Turns a steel rope through about 180 degrees inside a flat drive box.

- Rope: 2 mm stainless, 7 × 19, pulling up to 650 N, or 760 N at the drive's trip. It needs a bend about 25 rope diameters across; the neighbours stand for a pitch diameter of 50 mm.
- Datum: the mounting plate's face. The rope's centre runs 5.5 mm above it.
- Bearing: 25 × 37 × 7, on a fixed post, from 1.1 to 8.1 mm above the plate. A circlip on the post holds its inner ring.
- A rope guard stands 27.3 mm from the axis.
- A moving part passes 11.5 mm above the plate. Another passes 10 mm above it, but comes no nearer to the axis than 21.7 mm.
- The rope runs to and fro over 63 mm, thousands of times a shift.
- 200 a year.

The rope pulls on both sides, so the wheel bears 2 × 650 = 1,300 N, and 2 × 760 = 1,520 N at the trip, while the strands rub in its groove. 7075 carries this at low weight, and hard anodising gives the groove a wear-resistant skin. The bearing seat is masked: a skin 0.05 mm thick would narrow it by about 0.05 mm, and its press fit is only 0.02 mm.

The groove has a half-round floor, 2.2 mm wide for the 2 mm rope, so the strands are supported and not flattened. It is 2.5 mm deep. The rim ends at 26.5 mm radius, 0.8 mm from the guard, and the rope cannot slip through that gap.

The bearing is pressed in from the plate's side against a 1.2 mm lip. Its middle lies only 0.9 mm from the rope's plane, so the pull hardly tilts it. The hub is 42 mm across and leaves 2.5 mm of wall round the bearing. It ends 9.3 mm above the plate, clear of the passing parts; the rim ends at 7.8 mm, 2.2 mm below the lower one.

Groove and bearing seat are turned in one chucking, so the rope runs true.

The part in CadQuery (millimetres):

```python
"""Idler. z = 0 is the rope's plane, 5.5 above the plate's face; z points away from the plate."""

import cadquery as cq

ROPE_D = 2
ROPE_GROOVE = 2.2
TIGHT = 0.02
PLATE_Z = 6.5
IDLER_BEARING = (25, 37, 7)
ROPE_PLANE = 12
IDLER_R = 25
IDLER_RIM = (1.5, 4.6)
IDLER_HUB = 42
IDLER_SEAT, IDLER_LIP = 1.1, (34.5, 1.2)  # its bearing has a static rating of 2.6 kN, and bears twice the rope's force: 1.3 kN at 650 N, and 1.52 kN at the trip

a, hub, (rim, width), (lip, lip_t) = (IDLER_BEARING[1] - TIGHT) / 2, IDLER_HUB / 2, IDLER_RIM, IDLER_LIP
low, shoulder = IDLER_SEAT + PLATE_Z - ROPE_PLANE, IDLER_SEAT + PLATE_Z - ROPE_PLANE + IDLER_BEARING[2]
r, half, root = IDLER_R + rim, ROPE_GROOVE / 2, IDLER_R - ROPE_D / 2

# 25 rope diameters across; its bearing is pressed in against the lip
idler = (
    cq.Workplane("XZ")
    .moveTo(a, low + 0.3)
    .lineTo(a + 0.3, low)
    .lineTo(hub, low)
    .lineTo(hub, -width / 2)
    # Rim of a rope pulley, from below upward; the groove's floor is a half round.
    .lineTo(r - 0.3, -width / 2)
    .lineTo(r, -width / 2 + 0.3)
    .lineTo(r, -half)
    .lineTo(root + half, -half)
    .threePointArc((root, 0), (root + half, half))
    .lineTo(r, half)
    .lineTo(r, width / 2 - 0.3)
    .lineTo(r - 0.3, width / 2)
    .lineTo(hub, width / 2)
    .lineTo(hub, shoulder + lip_t)
    .lineTo(lip / 2, shoulder + lip_t)
    .lineTo(lip / 2, shoulder)
    .lineTo(a, shoulder)
    .close()
    .revolve(360, (0, 0, 0), (0, 1, 0))
)

result = idler
```
